A quadcopter's motor needs a small seat that bolts under the end of its arm, so that the two can be taken off together. Datum: the motor's axis, with +x pointing away from the aircraft.

The motor's base is 12.8 mm across, with three M1.4 threads on a 6.6 mm circle at 60, 180 and 300 degrees; the screws come from below. A retaining clip 3.25 mm across turns with the shaft under the base. The arm is 9 mm wide, and its underside is level with the motor's. Its two M1.4 screws are at x = -8.7, y = ±2.3. A leg's top edge supports the seat's inner end 1.2 mm below the arm.

In a hard landing motor and propeller, 4.25 g together, press down at 40 g. Yearly need: 8,000, for a shop that has no carbon laminate.

The leg and the arm leave 1.2 mm between them, so the seat is 1.2 mm sheet: phenolic laminate, routed.

A 13 mm disc covers the motor's base, and a tongue as wide as the arm runs back to x = -10.7, 2 mm past the screws' centres. The tongue's corners, and those where it meets the disc, are rounded to 1 mm.

The middle hole is 3.8 mm, which leaves the turning clip 0.27 mm all round. It can't grow much: only 0.6 mm of sheet remains between it and the motor's screw holes.

The landing load is 0.00425 x 40 x 9.81 = 1.7 N. At the arm's screws that makes 1.7 x 8.7 = 15 N mm on a section of 5.8 x 1.2² / 6 = 1.4 mm³, about 11 MPa. The laminate bears many times that.

The part in FreeCAD (millimetres):

```python
"""Motor seat. About the motor's axis; its tongue lies under the arm."""

import math
import FreeCAD as App
import Part
from FreeCAD import Vector

MOTOR_RADIUS = 62
SHEET = 1.2
SCREW_HOLE = 1.6
ARM_WIDTH = 9
TIP_SCREWS = [(53.3, side * 2.3) for side in (1, -1)]
SEAT_ROOT, SEAT_HOLE = 51.3, 3.8
MOTOR_D = 13
MOUNT_CIRCLE, MOUNT_START = 6.6, 60  # three M1.4, the usual face of a micro motor


def turned(point, angle):
    """A point turned about the upright axis."""
    c, s = math.cos(math.radians(angle)), math.sin(math.radians(angle))
    return (point[0] * c - point[1] * s, point[0] * s + point[1] * c, *point[2:])


MOUNT_HOLES = [turned((MOUNT_CIRCLE / 2, 0), MOUNT_START + 120 * k) for k in range(3)]

# the round seat and its tongue in one outline
root_x = SEAT_ROOT - MOTOR_RADIUS
half = ARM_WIDTH / 2
neck_x = -math.sqrt((MOTOR_D / 2) ** 2 - half ** 2)
neck_low, neck_high = Vector(neck_x, -half, 0), Vector(neck_x, half, 0)
root_low, root_high = Vector(root_x, -half, 0), Vector(root_x, half, 0)
outline = Part.Wire([
    Part.Arc(neck_low, Vector(MOTOR_D / 2, 0, 0), neck_high).toShape(),
    Part.LineSegment(neck_high, root_high).toShape(),
    Part.LineSegment(root_high, root_low).toShape(),
    Part.LineSegment(root_low, neck_low).toShape(),
])
seat = Part.Face(outline).extrude(Vector(0, 0, SHEET))

# the upright edges: the tongue's corners and where it meets the round
corners = [e for e in seat.Edges if abs(e.CenterOfMass.z - SHEET / 2) < 0.01]
seat = seat.makeFillet(1, corners)

holes = [Part.makeCylinder(SEAT_HOLE / 2, SHEET + 2, Vector(0, 0, -1))]  # room for the shaft's clip
for x, y in MOUNT_HOLES + [(x - MOTOR_RADIUS, y) for x, y in TIP_SCREWS]:
    holes.append(Part.makeCylinder(SCREW_HOLE / 2, SHEET + 2, Vector(x, y, -1)))
seat = seat.cut(holes)

result = seat
Part.show(result)
```
